- Two of these hold an action camera in its cradle on a flying gimbal. Pupils undo them with their fingers, many times a term.
- Each passes through a clamp bar, 2 mm thick, with a 2.3 mm hole; the bar lies on the camera's front.
- Datum: the bar's front face. The cradle's lug begins 15 mm behind it and is 5 mm long, with an M2 thread right through. Between bar and lug the bolt is free.
- The bolt must not stand out behind the lug.
- The bar's ends are rounded, 5.6 mm wide.
- Load: 2.2 N forwards on the bar in a hard landing, shared by two; finger tightening is far more.
- Outdoors; sweaty hands.
- 3,000 a year.

Finger tightening is the real load. Two fingers pushing 15 N each on a 6 mm head give 0.09 N m, and in an M2 thread that is about 0.09 / (0.2 x 0.002) = 225 N. Over the thread's stress area of 2.07 mm² it makes 109 MPa. Stainless 303 carries that, turns cleanly and does not rust from handling.

The shank is 19 mm long: 2 mm of bar, 13 mm free and 4 mm in the lug, which leaves the tip 1 mm inside. Only the last 6 mm are threaded, so 2 mm of thread remain outside the lug for drawing the bar down.

The head is 6 mm across, about as wide as the bar's end. A 4 mm collar, 2 mm high, lifts it off the bar so that fingertips get round it, and bears on the metal about the hole. The top has a shallow drilled dimple. The rim is smooth, so whether pupils' fingers grip it well enough must be tested.

All but the dimple is turned from one bar, starting at the tip, so that each cut on the thin shank lies next to full stock. The dimple faces that stock, so it is drilled after parting off, with the head held in a second collet.

CAD program (FreeCAD, mm):

```python
"""Finger bolt with a smooth rim."""

import math
import FreeCAD as App
import Part
from FreeCAD import Vector

BOLT_D = 2
BOLT_L = 19
BOLT_HEAD, BOLT_NECK, BOLT_DIMPLE = (6, 4.5), (4, 2), (2, 0.6)


def tan(angle):
    return math.tan(math.radians(angle))


def turn(corners):
    """Revolves a half section (radius, z) about Z."""
    points = [Vector(x, 0, z) for x, z in corners]
    face = Part.Face(Part.makePolygon(points + points[:1]))
    return face.revolve(Vector(0, 0, 0), Vector(0, 0, 1), 360)


def drill(at, along, d, depth):
    """A blind hole that ends in the drill's point."""
    hole = Part.makeCylinder(d / 2, depth, at, along)
    point = Part.makeCone(d / 2, 0, d / 2 / tan(59), at + along * depth, along)
    return hole.fuse(point)


r, (head, high), (neck, collar) = BOLT_D / 2, BOLT_HEAD, BOLT_NECK
bolt = turn([
    (0, -BOLT_L),
    (r - 0.3, -BOLT_L),
    (r, 0.3 - BOLT_L),
    (r, 0),
    (neck / 2, 0),
    (neck / 2, collar),
    (head / 2, collar),
    (head / 2, high - 0.4),
    (head / 2 - 0.4, high),
    (0, high),
])  # M2
bolt = bolt.cut(drill(Vector(0, 0, high), Vector(0, 0, -1), *BOLT_DIMPLE))

result = bolt.removeSplitter()
Part.show(result)
```
